- Needed: 100,000 a year, one for each robot vacuum. It is the visible top, and it guides the start key.
- Datum: floor under the machine's centre, front −y, mm.
- It lies on a flat deck at z 72.5 and meets the housing's chamfer flush at radius 143.5, z 73.4.
- The deck has clearance holes for 2.9 screws from below at (±30,−34) and (±30,45), and 3.4 mm holes at (±128,30), (±102,78), (±98,−36).
- Front edge: radius 114.5 about (0,−5), as the bumper moves ahead of it. At y −12, behind the bumper's ends, it turns out to the flanks and slopes back 7°.
- Key: 21 x 19 at (0,−16), top z 84.9. Its flange, 1.5 wider all round, has its upper face at z 80.3 and needs 0.3 play.
- Under the key lies a board, x ±21, y −32 to −5, up to z 75.1, with a switch to z 79.4.
- Behind, a button housing 31 wide at y 103 widens 15.5° per side and slides out rearward. Its top is at z 76.9 there and falls 2.5° to the rear.
- Load: 100 N down at (0,12).

The key's top at z 84.9 sets the height, so I raise a shallow dome to z 85 in the middle and keep the border flat at z 75. That border is solid, 2.5 mm thick. Under the dome the skin is 3.5 mm, measured upright.

A 100 N press would bend an unsupported dome, so 2 mm ribs run both ways and stand on the deck. At 2 mm against a 3.5 mm skin they should leave little sink on the top of the dome. The flanks of the two side scallops slope up to 57°, where 3.5 mm upright would be only about 1.9 mm square to the face, no more than the ribs, and the crosswise ribs would show. So the hollow is set back 2 mm sideways there, which makes the flanks about 3.6 mm thick at their steepest. The lengthwise ribs stop at y −46 and start again at y 8, which leaves room for the key's board.

A collar round the key's opening ends at z 80.6 and stops the flange after 0.3 mm. The rear notch clears the button housing by 0.5 mm.

Four bosses take the screws from below, so no screw shows, and six 3 mm pegs locate the edge. Solid pegs of that thickness under a 2.5 mm border would leave sink marks, so each is cored 1.2 mm wide from its tip up to z 72.5, which leaves a wall of about 0.9 mm. PC-ABS, injection moulded, can then give the finished face straight from the tool.

The part in CadQuery (millimetres):

```python
"""Lid."""

import math
import cadquery as cq

SKIN = 3.5
THIN = 2
DRAFT, SLIGHT = 1, 0.6  # degrees on walls, and on ribs and seats
PILOT = 2.3
BOSS = 6.4
LEAD_IN = 0.3
SIDES = 1, -1
DECK = 72.5
DECK_UNDER = DECK - SKIN
LID_R, LID_Z, HEIGHT = 140, 75, 85
SEAM_R, SEAM_Z = 143.5, 73.4  # where the chamfer passes flush from the top shell to the lid
FRONT_Y, LID_FRONT_R = -5, 114.5  # centre of the bumper's arcs, and the lid's front edge
STEP_Y, STEP_ANGLE, STEP_FILLET = -12, 7, 9  # where that edge turns out to the flanks
DOME_Y, DOME_R = 12, 132
SCALLOP_X, SCALLOP_Y, SCALLOP_R = 178, 42, 122.5
SCALLOP_BACK = 2  # how far the hollow is set back sideways under a scallop's steep flank, to keep the skin thick there
SCALLOP_FLANK = (124, 6), (138, 6), (152, 6), (166, 6), (180, 7), (194, 8), (208, 7), (222, 5), (236, 3), (250, 3)  # angle round a scallop, and the width of its flank there
NOTCH_Y, NOTCH_HALF, NOTCH_ANGLE, NOTCH_FILLET = 103, 15.5, 15.5, 9
DIP_Z, DIP_TILT, DIP_MARGIN = 77, 2.5, 3
KEY_Y = -16
KEY_W = 21
KEY_L = 19
KEY_SEAT = 80.3
KEY_PLAY = 0.3
LID_SCREWS = [(s * 30, y) for s in SIDES for y in (-34, 45)]
LID_RIBS, RIB_T = ((-44, -16, 16, 44), (-88, -66, -46, 8, 30, 60)), 2  # along y and along x
LID_PEGS = [(s * x, y) for s in SIDES for x, y in ((128, 30), (102, 78), (98, -36))]
PEG_CORE = 1.2  # hole up each peg, against sink marks in the border


def polar(r, angle, x=0, y=0):
    return x + r * math.cos(math.radians(angle)), y + r * math.sin(math.radians(angle))


def lean(height, angle=DRAFT):
    return abs(height) * math.tan(math.radians(angle))


def drafted(outline, z0, z1, angle=DRAFT):
    """The outline at z0 drawn to z1, narrowing by the angle."""
    return cq.Solid.extrudeLinear(outline.moved(cq.Location((0, 0, z0))), [], cq.Vector(0, 0, z1 - z0), angle)


def rounded(x0, x1, y0, y1, r=0):
    wire = cq.Wire.makePolygon([cq.Vector(x, y, 0) for x, y in ((x0, y0), (x1, y0), (x1, y1), (x0, y1))], close=True)
    return wire.fillet2D(r, wire.Vertices()) if r else wire


def post(x, y, z0, z1, d, angle=DRAFT):
    """Round, d across at z0, narrowing toward z1."""
    return cq.Solid.makeCone(d / 2, d / 2 - lean(z1 - z0, angle), abs(z1 - z0), cq.Vector(x, y, z0), cq.Vector(0, 0, math.copysign(1, z1 - z0)))


def turned(*profile, at=(0, 0)):
    """A profile of (r, z) turned about an upright axis."""
    return cq.Workplane("YZ").polyline(profile).close().revolve(360, (0, 0, 0), (0, 1, 0)).translate((*at, 0))


def bore(x, y, mouth, end, d, angle=0, lead_in=LEAD_IN):
    """A hole with a lead-in chamfer at its mouth."""
    way = math.copysign(lead_in, end - mouth)
    return turned((0, mouth), (d / 2 + lead_in, mouth), (d / 2, mouth + way), (d / 2 - lean(end - mouth, angle), end), (0, end), at=(x, y))


def pilot(x, y, mouth, end, d):
    """The cored hole for a tapping screw."""
    return bore(x, y, mouth, end, d + 0.05, SLIGHT)


def lid_outline(grow=0):
    """The plan of the lid's front: an arc that turns out to the flanks behind the bumper's ends."""
    slope = math.tan(math.radians(STEP_ANGLE))
    edge = lambda x: STEP_Y - grow + (x - LID_FRONT_R) * slope
    r = LID_FRONT_R + grow
    # where the arc meets the flank's edge
    c = edge(0) - FRONT_Y
    x = (math.sqrt(r**2 * (1 + slope**2) - c**2) - slope * c) / (1 + slope**2)
    plan = (
        cq.Workplane("XY")
        .moveTo(-x, edge(x))
        .threePointArc((0, FRONT_Y - r), (x, edge(x)))
        .lineTo(180, edge(180))
        .lineTo(180, 180)
        .lineTo(-180, 180)
        .lineTo(-180, edge(180))
        .close()
        .val()
    )
    return plan.fillet2D(STEP_FILLET - grow, [v for v in plan.Vertices() if abs(v.X) < 130 and v.Y < 0])


def notch_outline(grow=0, ahead=None):
    """The tapered notch round the release button; it widens to the rear, so that the bin slides out."""
    front = NOTCH_Y - (grow if ahead is None else ahead)
    half = lambda y: NOTCH_HALF + grow / math.cos(math.radians(NOTCH_ANGLE)) + (y - NOTCH_Y) * math.tan(math.radians(NOTCH_ANGLE))
    points = (-half(front), front), (half(front), front), (half(170), 170), (-half(170), 170)
    plan = cq.Wire.makePolygon([cq.Vector(x, y, 0) for x, y in points], close=True)
    r = NOTCH_FILLET + max(grow, ahead or grow) * (0.55 if grow > 0 else 1)
    return plan.fillet2D(r, [v for v in plan.Vertices() if v.Y < front + 1])


def dip_plane(z=DIP_Z):
    """The floor of the dip, which falls a little toward the rear."""
    return cq.Location((0, NOTCH_Y, z), (1, 0, 0), -DIP_TILT) * cq.Location((0, -NOTCH_Y, 0))


def section(curve, *corners):
    """A Bezier curve, closed by straight lines through the corners."""
    corners = curve[-1], *corners, curve[0]
    return cq.Wire.assembleEdges([cq.Edge.makeBezier(curve), *(cq.Edge.makeLine(a, b) for a, b in zip(corners, corners[1:]))])


def scallop_section(angle, wide, back=0):
    """Across a scallop's flank, which blends into the flat below and the dome above."""
    x, y = polar(SCALLOP_R + wide, angle, SCALLOP_X, SCALLOP_Y)
    high = max((HEIGHT - LID_Z) * (1 - (x * x + (y - DOME_Y) ** 2) / DOME_R**2), 0.8)
    at = lambda out, up: cq.Vector(*polar(SCALLOP_R + back + out, angle, SCALLOP_X, SCALLOP_Y), LID_Z + up)
    flank = [at(-2.5, -0.3), at(wide * 0.6, 0.1), at(wide * 0.4, high), at(wide + 3, high + 0.8)]
    return section(flank, at(wide + 5, 14), at(-95, 14), at(-95, -3), at(-4, -3))


def dome_section(j, span=170):
    """Across the dome, a parabola, at j spans behind its middle."""
    sag = (HEIGHT - LID_Z) * (span / DOME_R) ** 2
    at = lambda i, z: cq.Vector(i * span, DOME_Y + j * span, z)
    end = HEIGHT - sag * (1 + j * j)
    return section([at(-1, end), at(0, end + 2 * sag), at(1, end)], at(1, HEIGHT - 50), at(-1, HEIGHT - 50))


def crown(back=0):
    """The raised middle of the lid: a dome, less two scallops, set back by so much, and the dip round the button."""
    dome = cq.Solid.makeLoft([dome_section(j / 4) for j in range(-4, 5)])
    scallop = cq.Solid.makeLoft([scallop_section(*row, back) for row in SCALLOP_FLANK])
    dip = cq.Solid.makeLoft([notch_outline(DIP_MARGIN, DIP_MARGIN + 2).moved(dip_plane()), notch_outline(DIP_MARGIN + 21, DIP_MARGIN + 34).moved(dip_plane(DIP_Z + 6.5))], True)
    return (
        cq.Workplane(obj=dome)
        .intersect(turned((0, LID_Z - 1), (LID_R + 0.5, LID_Z - 1), (LID_R - 23.5, HEIGHT + 1), (0, HEIGHT + 1)))
        .cut(scallop)
        .cut(scallop.mirror("YZ"))
        .cut(dip)
    )


def key_outline(grow=0):
    return rounded(-KEY_W / 2 - grow, KEY_W / 2 + grow, KEY_Y - KEY_L / 2 - grow, KEY_Y + KEY_L / 2 + grow, 1.5 + grow)


def lid_body():
    return (
        turned((0, DECK), (SEAM_R, DECK), (SEAM_R, SEAM_Z), (LID_R, LID_Z), (0, LID_Z))
        .union(crown())
        .intersect(drafted(lid_outline(), DECK, HEIGHT + 1))
    )


hollow = (
    crown(SCALLOP_BACK)
    .translate((0, 0, -SKIN))
    .intersect(drafted(lid_outline(-4), DECK - 2, HEIGHT))
    .intersect(post(0, 0, DECK - 2, HEIGHT, 2 * (LID_R - 5)))
    .cut(drafted(notch_outline(THIN), HEIGHT, DECK - 2))
)
ribs = [rounded(x - RIB_T / 2, x + RIB_T / 2, y0, y1) for x in LID_RIBS[0] for y0, y1 in ((-130, LID_RIBS[1][2]), (LID_RIBS[1][3], 130))] + [rounded(-130, 130, y - RIB_T / 2, y + RIB_T / 2) for y in LID_RIBS[1]]
for rib in ribs:
    hollow = hollow.cut(drafted(rib, HEIGHT, DECK - 2, SLIGHT))

lid = lid_body().cut(hollow)
for x, y in LID_SCREWS:
    lid = lid.union(post(x, y, HEIGHT - 3.5, DECK, BOSS))
for x, y in LID_PEGS:
    lid = lid.union(post(x, y, DECK + 1, DECK_UNDER + 0.3, 3))
lid = lid.union(drafted(key_outline(2.2), HEIGHT - 2, KEY_SEAT + KEY_PLAY))
for x, y in LID_SCREWS:
    lid = lid.cut(pilot(x, y, DECK, 79.5, PILOT))
for x, y in LID_PEGS:
    lid = lid.cut(post(x, y, DECK_UNDER + 0.3, DECK, PEG_CORE, SLIGHT))
lid = lid.cut(drafted(key_outline(0.3), KEY_SEAT - 1, HEIGHT + 1)).cut(drafted(notch_outline(0.5), DECK - 1, HEIGHT))

result = lid
```
